- Shifts a small steel switch target along a groove in a gripper jaw, then holds it there.
- Datum: the groove's closed end wall, on the screw's axis.
- Groove: 29 long to the jaw's open end, 16 wide, roof 5.8 above the axis; the floor under the jaw lies 6 below it. Nothing may stick out of the end.
- Target: a nut 5 thick, threaded M8 × 1. It can come no nearer the end wall than 2.4 and needs 18 or more of travel.
- The end wall has an M2.5 thread on the axis, 7 deep. An M2.5 × 12 cap screw, head 4.5, must keep this part in place, freely turning or clamped.
- Both are worked from the open end, with the fingers mounted.
- Hand torque only; greasy, dry air. Needed: 3,000 a year.

Turning and locking both happen from the same end, so the screw is hollow and the M2.5 cap screw lies inside it. Eased, the cap screw is an axle. Tightened, it presses this part against the end wall.

A 4.8 mm bore lets the cap screw's head in and ends 6 mm before the tip. From there a 2.7 mm hole goes through. A 12 mm cap screw therefore has 6 mm of thread in the jaw.

The overall length is 29 mm, flush with the jaw. A 10 mm head, 1.5 mm thick, stops the target at the outer end and leaves it 20 mm of travel. A slot 1.2 mm wide takes a screwdriver, and one turn moves the target 1 mm.

It is turned from 11SMnPb30, drilled from both ends and blackened. The wall at the thread relief is 0.9 mm, enough for hand torque on a free-running nut.

The part in build123d (millimetres):

```python
"""Cam adjusting screw. Z runs from the end that bears on the jaw to the slotted head."""

from math import radians, tan
from build123d import *

LEAD_IN = 0.5
EDGE = 0.3
JAW_OUT = 80
CAM_SLOT_X = 51
CAM_SCREW = 8
CAM_SCREW_L = JAW_OUT - CAM_SLOT_X
CAM_LEAD = 0.75
CAM_HEAD_D, CAM_HEAD_H, THREAD_RELIEF_D, THREAD_RELIEF_W = 10, 1.5, 6.6, 1.5
CAM_THREAD = CAM_SCREW_L - CAM_HEAD_H - THREAD_RELIEF_W
DRIVER_SLOT_W, DRIVER_SLOT_DEPTH = 1.2, 1
LOCK_HOLE = 2.7
LOCK_BORE = 4.8
LOCK_GRIP = 6
DRILL_POINT = tan(radians(20))  # 140 degree drills
UNDER = (Align.CENTER, Align.CENTER, Align.MAX)


def turned(profile):
    """A solid of revolution about Z through (radius, z) points."""
    with BuildPart(mode=Mode.PRIVATE) as solid:
        with BuildSketch(Plane.XZ):
            Polygon(*profile, align=None)
        revolve(axis=Axis.Z)
    return solid.part


def bore(*steps, lead=LEAD_IN, point=False):
    """A stepped hole down from z = 0 through (diameter, depth) steps, with a lead-in and a drill's point."""
    profile, top = [(0, 0), (steps[0][0] / 2 + lead, 0)], lead
    for d, depth in steps:
        profile += [(d / 2, -top), (d / 2, -depth)]
        top = depth
    profile.append((0, -top - point * DRILL_POINT * steps[-1][0] / 2))
    return turned(list(dict.fromkeys(profile)))


r, head, neck = CAM_SCREW / 2, CAM_HEAD_D / 2, CAM_SCREW_L - CAM_HEAD_H
with BuildPart() as screw:
    add(turned([
        (0, 0), (r - CAM_LEAD, 0), (r, CAM_LEAD), (r, CAM_THREAD), (THREAD_RELIEF_D / 2, CAM_THREAD), (THREAD_RELIEF_D / 2, neck),
        (head, neck), (head, CAM_SCREW_L - EDGE), (head - EDGE, CAM_SCREW_L), (0, CAM_SCREW_L),
    ]))
    with Locations((0, 0, CAM_SCREW_L)):
        add(bore((LOCK_BORE, CAM_SCREW_L - LOCK_GRIP), (LOCK_HOLE, CAM_SCREW_L), lead=EDGE), mode=Mode.SUBTRACT)
        Box(CAM_HEAD_D, DRIVER_SLOT_W, DRIVER_SLOT_DEPTH, align=UNDER, mode=Mode.SUBTRACT)

result = screw.part
```
